The lower edge of a sweeper's plastic side door hangs well below the steel deck and would flap without support. A stay must hold it at one point: a hand knob with an M6 thread passes through the door 310 mm below the deck's top face. The deck is 6 mm thick, ends about 44 mm short of the door's inner face and offers one M6 threaded hole, 66 mm inward from that face. People lean on the door, so allow 100 N at the knob with no more than 5 mm of give. It lives in road spray; 600 a year.

The stay is a cantilever that hangs from the deck, so stiffness decides its thickness. 100 N at 310 mm is 31 N m. On a strip of 45 × 8 mm that gives 31,000 / 480 = 65 MPa and about 2.5 mm of give, plus 1 mm where the short leg overhangs the deck. At 4 mm it would give eight times as much and yield.

It is one strip of S235, laser cut and folded once. The short leg lies on the deck, 78 mm long, with a 7 mm hole 66 mm from the outer face. The long leg drops 324 mm, 14 mm past the knob.

The knob's thread is tapped straight into the 8 mm plate, so no nut can fall off when the door is away. The bend has an inner radius of 12 mm, because plate this thick may crack over a sharper one. Powder coat keeps off the spray.

CAD program (CadQuery, mm):

```python
"""Skirt stay."""

import cadquery as cq

KNOB_AT = (735, 155)
STOUT = 6
THICK = 8
DECK_Z = 459
DECK_TOP = DECK_Z + STOUT
TUB_REACH = 66
STAY_W = 45

bend_radius = 1.5 * THICK
knob = KNOB_AT[1] - DECK_TOP
foot_end = -TUB_REACH - 12
leg_end = knob - 14

# Bent sheet: a foot that lies on the inside of a panel and a leg that is screwed to the deck
stay = (
    cq.Workplane("YZ")
    .moveTo(THICK, foot_end)
    .lineTo(THICK, -THICK - bend_radius)
    .tangentArcPoint((-bend_radius, 0), relative=False)
    .lineTo(leg_end, 0)
    .lineTo(leg_end, -THICK)
    .lineTo(-bend_radius, -THICK)
    .tangentArcPoint((0, -THICK - bend_radius), relative=False)
    .lineTo(0, foot_end)
    .close()
    .extrude(STAY_W / 2, both=True)
)

# Screw holes in the foot and the leg
stay = stay.cut(cq.Workplane("XZ").moveTo(0, -TUB_REACH).circle(7 / 2).extrude(-THICK))
stay = stay.cut(cq.Workplane("XY").moveTo(0, knob).circle(6 / 2).extrude(-THICK))

result = stay
```
